Needed: one small gear a year, to tilt a tray from a hobby servo.

- Mating gear: 48 teeth, module 1.25, 20 degrees, profile shift −0.3, 8 mm wide. Centre distance 38.75 mm, true to 0.25 mm either way; it must never bind.
- Servo horn: a flat disc, 20 mm across and 2 mm thick, with holes for 2.2 × 6.5 mm tapping screws on a 7 mm radius. The mating gear starts 3.4 mm from the disc's face.
- The horn's central M3 screw, head 5.7 mm, goes in last, through this gear.
- The outer end runs on a fixed 6 mm pin. A post stands 12.2 mm from the disc's face.
- Stall torque 0.9 N m; the gear turns back and forth through 171 degrees.

At 38.75 mm and module 1.25 the pair has 62 teeth, so this gear has 14. A shift of +0.3 matches its partner, and also avoids the undercut that 14 plain teeth would have. Teeth thinned by 0.125 mm, with the same on the partner, leave at least 0.07 mm of play when the centres are closest.

At stall the teeth carry 0.9/0.00875 = 103 N. Over 8 mm of width that is about 37 MPa at the root, close to what PETG bears, so the gear is printed solid on its flange, with the layers across the axis and the bending within them.

The 3 mm flange meets the horn. The screw pilots, 1.8 × 5 mm, run on beyond it and past the root circle, so they are set in line with two teeth. The 6.1 mm bore does two jobs: it passes the horn's screw head, then runs on the pin.

CAD program (CadQuery, mm):

```python
"""Servo pinion."""

import math
import cadquery as cq

LEAD_IN = 0.4
MODULE = 1.25
PINION_TEETH = 14
SHIFT = 0.3
BACKLASH = 0.25  # the gears' centres are fixed by dowels to 0.25 each way, which leaves 0.07 to 0.43
PINION_T = 8.8
PINION_FLANGE = 3
PINION_BORE = 6.1
HORN_SCREW_R = 7
HORN_PILOT = (1.8, 5)  # diameter, depth


def polar(radius, angle):
    return radius * math.cos(math.radians(angle)), radius * math.sin(math.radians(angle))


HORN_HOLES = [(x * HORN_SCREW_R, 0) for x in (-1, 1)]


def gear_outline(teeth, shift, first):
    """Involute teeth of 20 degrees; the first stands at that angle."""
    pressure, pitch = math.radians(20), MODULE * teeth / 2
    base, root, tip = pitch * math.cos(pressure), pitch + MODULE * (shift - 1.25), pitch + MODULE * (shift + 1)
    involute = lambda a: math.tan(a) - a
    thick = (MODULE * (math.pi / 2 + 2 * shift * math.tan(pressure)) - BACKLASH / 2) / (2 * pitch)
    half = lambda r: math.degrees(thick + involute(pressure) - involute(math.acos(min(base / r, 1))))
    start = max(base, root)
    radii = [start + (tip - start) * f for f in (0, 0.15, 0.4, 0.7, 1)]
    gear = cq.Workplane("XY").moveTo(*polar(root, first - half(start)))
    for k in range(teeth):
        a, step = first + 360 * k / teeth, 360 / teeth
        rising = [polar(r, a - half(r)) for r in radii]
        falling = [polar(r, a + half(r)) for r in reversed(radii)]
        if root < start:
            gear = gear.lineTo(*rising[0])
        gear = (
            gear.spline(rising[1:], includeCurrent=True)
            .threePointArc(polar(tip, a), falling[0])
            .spline(falling[1:], includeCurrent=True)
        )
        if root < start:
            gear = gear.lineTo(*polar(root, a + half(start)))
        gear = gear.threePointArc(polar(root, a + step / 2), polar(root, a + step - half(start)))
    return gear.close()


# Its flange is screwed to the servo's horn, in line with two teeth; its outer end runs on the mount's pin
top = PINION_FLANGE + PINION_T
flange = cq.Workplane("XY").circle((MODULE * (PINION_TEETH + 2 + 2 * SHIFT) + 0.2) / 2).extrude(PINION_FLANGE)
bore = cq.Workplane("XY").circle(PINION_BORE / 2).extrude(top)
horn_pilots = cq.Workplane("XY").pushPoints(HORN_HOLES).circle(HORN_PILOT[0] / 2).extrude(HORN_PILOT[1])

pinion = (
    gear_outline(PINION_TEETH, SHIFT, 0)
    .extrude(top)
    .union(flange)
    .cut(bore)
    .edges(cq.selectors.RadiusNthSelector(0))
    .chamfer(LEAD_IN)
    .cut(horn_pilots)
)

result = pinion
```
